- This part sits on the outer end of a belt pulley in a linear axis and does two jobs: it holds the pulley on its shaft, and it stops the belt from drifting off.
- Pulley: 75.3 mm outside diameter, flat outer end, bore 14 mm. The shaft ends 3 mm inside the bore and has an M5 thread in its end.
- The pulley must be drawn inward against a bearing; the shaft's end must not take the clamping force.
- Belt: closed loop, 15 mm wide on a 17 mm toothed face, its back at 78.7 mm diameter. It is fitted and changed from this side.
- Housing: roof 40.2 mm above the axis, lid 4.5 mm beyond the pulley's end.
- Turns at up to 1,000 rpm both ways; a key carries the torque elsewhere.
- Dry, behind a closed lid. One per axis, 500 axes a year.

The belt is a closed loop, so whatever guides its outer edge must come off. The pulley needs an end washer anyway, so one disc serves as both, held by a single M5 screw.

I turn it from 6061 bar. Spigot, seating face and lead-in are cut in one chucking, so they run true to each other.

The rim is 78.5 mm across: it covers almost the full thickness of the belt and stays 0.95 mm under the roof. Outside the pulley's diameter the face falls away at 10 degrees, which leads the belt in.

The disc is 3 mm thick, leaving 1.5 mm to the lid. A cap head would strike the lid, so the screw is countersunk. The countersink is 2.9 mm deep, nearly the whole disc; the spigot behind it brings the middle to 5.5 mm and backs up the head.

The spigot is 13.9 mm across to centre in the bore, and 2.5 mm long. It stops 0.5 mm short of the shaft, so the screw's force goes into the pulley.

The model, in CadQuery:

```python
"""Large flange. End washer of the large pulley, and guide for the outer edge of the belt, which slides off without it."""

import math
import cadquery as cq

TOOTH = 5
CORD = 0.57
LARGE_TEETH = 48
FLANGE_PLAY = 0.1
FLARE = 10  # the flange leads the belt in at this angle
LARGE_FLANGE = 78.5
LARGE_FLANGE_T = 3
LARGE_SPIGOT = 2.5


def tip_radius(teeth):
    return teeth * TOOTH / (2 * math.pi) - CORD


MOTOR_D = 14
END_SCREW_D = 5.5
END_SCREW_SINK = 11.3


def flare(teeth, d):
    """How far a flange of this diameter falls away from the belt at its rim."""
    return (d / 2 - tip_radius(teeth)) * math.tan(math.radians(FLARE))


def flange(teeth, bore, d, start, end):
    """About z, with the belt below start."""
    return (
        cq.Workplane("XZ")
        .polyline([
            (bore / 2, start),
            (tip_radius(teeth), start),
            (d / 2, start + flare(teeth, d)),
            (d / 2, end),
            (bore / 2, end),
        ])
        .close()
        .revolve(360, (0, 0, 0), (0, 1, 0))
    )


spigot = cq.Workplane("XY").circle((MOTOR_D - FLANGE_PLAY) / 2).extrude(-LARGE_SPIGOT)

result = (
    flange(LARGE_TEETH, 0, LARGE_FLANGE, 0, LARGE_FLANGE_T)
    .union(spigot)
    .faces(">Z")
    .workplane(origin=(0, 0, LARGE_FLANGE_T))
    .cskHole(END_SCREW_D, END_SCREW_SINK, 90)
)
```
